Owners of a robot vacuum lift out its brush roller to cut hair off it, and the bearing at the idle end must come out with it and drop back in place without tools. The roller ends in a 3 mm steel pin, turning at 1,200 rpm.

The block sits in a pocket open toward the floor. Across the axis the pocket is 14.4 mm wide at its mouth, 11.3 mm below the axis, and 13.9 at its end, which is 7 mm above the axis; along the axis it is 7.3 mm, narrowing to 6.8. The pin reaches 6 mm into it. A removable guard closes the pocket 16 mm below the axis. If the roller jams, the block feels about 6 N; normally 1.5 N. Dust and hair get in, and nobody will oil it. 50,000 a year.

Dry running on steel points to acetal, with the bore in the block itself and no separate bush. In normal use 1.5 N on 3 × 5.1 mm is 0.1 MPa; at 0.19 m/s the product is 0.02 MPa m/s, mild for dry acetal.

The block is 13.6 mm wide and 6.2 mm thick, loose enough to drop in by hand. It reaches 6.9 mm above the axis and 15.8 below, so the closed guard leaves it 0.3 mm of movement and no fastener is needed. The long lower end also gives fingers something to hold. Rounded corners help it find the pocket.

The bore is 3.15 mm, with a lead-in on the roller's side. Moulded solid, the block would sink round the bore, so I core its back 3 mm deep and leave a hub of 6.6 mm and one upright rib.

The model, in CadQuery:

```python
"""Bearing block, its bore along z through the origin. y points down, toward the floor; the roller is on the side of z = 6.2."""

import cadquery as cq

DRAFT = 0.7
LEAD_IN = 0.3

outline = (
    cq.Sketch()
    .push([(0, 4.45)])
    .rect(13.6, 22.7)
    .reset()
    .vertices()
    .fillet(1.5)
    .reset()
)

recess = (
    cq.Sketch()
    .push([(0, 4.45)])
    .rect(10.4, 19.5)
    .reset()
    .vertices()
    .fillet(0.8)
    .reset()
    .circle(6.6 / 2, mode="s")
    .rect(1.2, 40, mode="s")
)

block = cq.Workplane("XY").placeSketch(outline).extrude(6.2, taper=DRAFT)
pocket = cq.Workplane("XY").placeSketch(recess).extrude(3)

# The bore has a lead-in.
result = (
    block.cut(pocket)
    .faces(">Z")
    .workplane(origin=(0, 0, 6.2))
    .cskHole(3.15, 3.15 + 2 * LEAD_IN, 90)
)
```
